- Presses a pedal's pad in a test station while load cells at both ends of its axle read the force. Its own weight is part of that reading.
- Turns on a fixed 16 mm steel axle, held almost wholly at one end, in two flanged polymer bushes: 18 mm outside, 12 mm long, flange 21.5 mm across and 1 mm thick.
- Clips on the axle leave 254.4 mm for roller and flanges together.
- The pad is 38 mm wide and may stand anywhere along the roller.
- 200 N across it in normal tests, 500 N at worst. It must not touch the axle between the bushes.
- 12 a year, indoors.

Weight counts against the reading, so this is an aluminium tube: 6061-T6, 22 mm outside and 18 mm inside, about 0.09 kg. A steel one of the same size would weigh three times as much.

The tube bends most with the pad in the middle. With 240 mm between bush centres, 500 N gives 30 N m, which is 52 MPa in this section. The tube sags 0.33 mm there and the axle bows about 0.3 mm the other way. Together they close less than 0.7 mm, and little more than 0.7 mm with the pad halfway from there to the axle's loose end. The gap is 1 mm, so even at 500 N the roller stays clear of the axle. At 200 N the two add up to less than 0.3 mm and the roller turns freely.

That is why the bore is 18 mm right through. With 17 mm between the bushes the gap would be only 0.5 mm, and tube and axle would close nearly 0.7 mm at worst, so at 500 N the roller could touch the axle. The bushes need no shoulder inside, since their flanges keep them in place.

The length is 252 mm, which with two 1 mm flanges leaves 0.4 mm of end play. Each end of the bore has a small lead-in for pressing in the bush. Since the outside covers the 21.5 mm flange, nothing stands proud of the pressing face. Drawn tube needs only facing and boring, and anodising hardens the surface that meets the pads.

CAD program (FreeCAD, mm):

```python
"""Roller."""

import FreeCAD as App
import Part
from FreeCAD import Vector

ROLLER_D = 22
ROLLER_BORE = 18  # right through: seats the bushes and clears the bent axle
ROLLER_HALF = 126


def turned(corners):
    """Revolves corners (radius, z) about the z axis."""
    points = [Vector(x, 0, z) for x, z in corners]
    face = Part.Face(Part.makePolygon(points + points[:1]))
    return face.revolve(Vector(0, 0, 0), Vector(0, 0, 1), 360)


inside = [(ROLLER_BORE / 2 + 0.3, ROLLER_HALF), (ROLLER_BORE / 2, ROLLER_HALF - 0.3)]
result = Part.Solid(
    turned([(ROLLER_D / 2, -ROLLER_HALF), (ROLLER_D / 2, ROLLER_HALF), *inside, *[(x, -z) for x, z in inside[::-1]]])
)
Part.show(result)
```
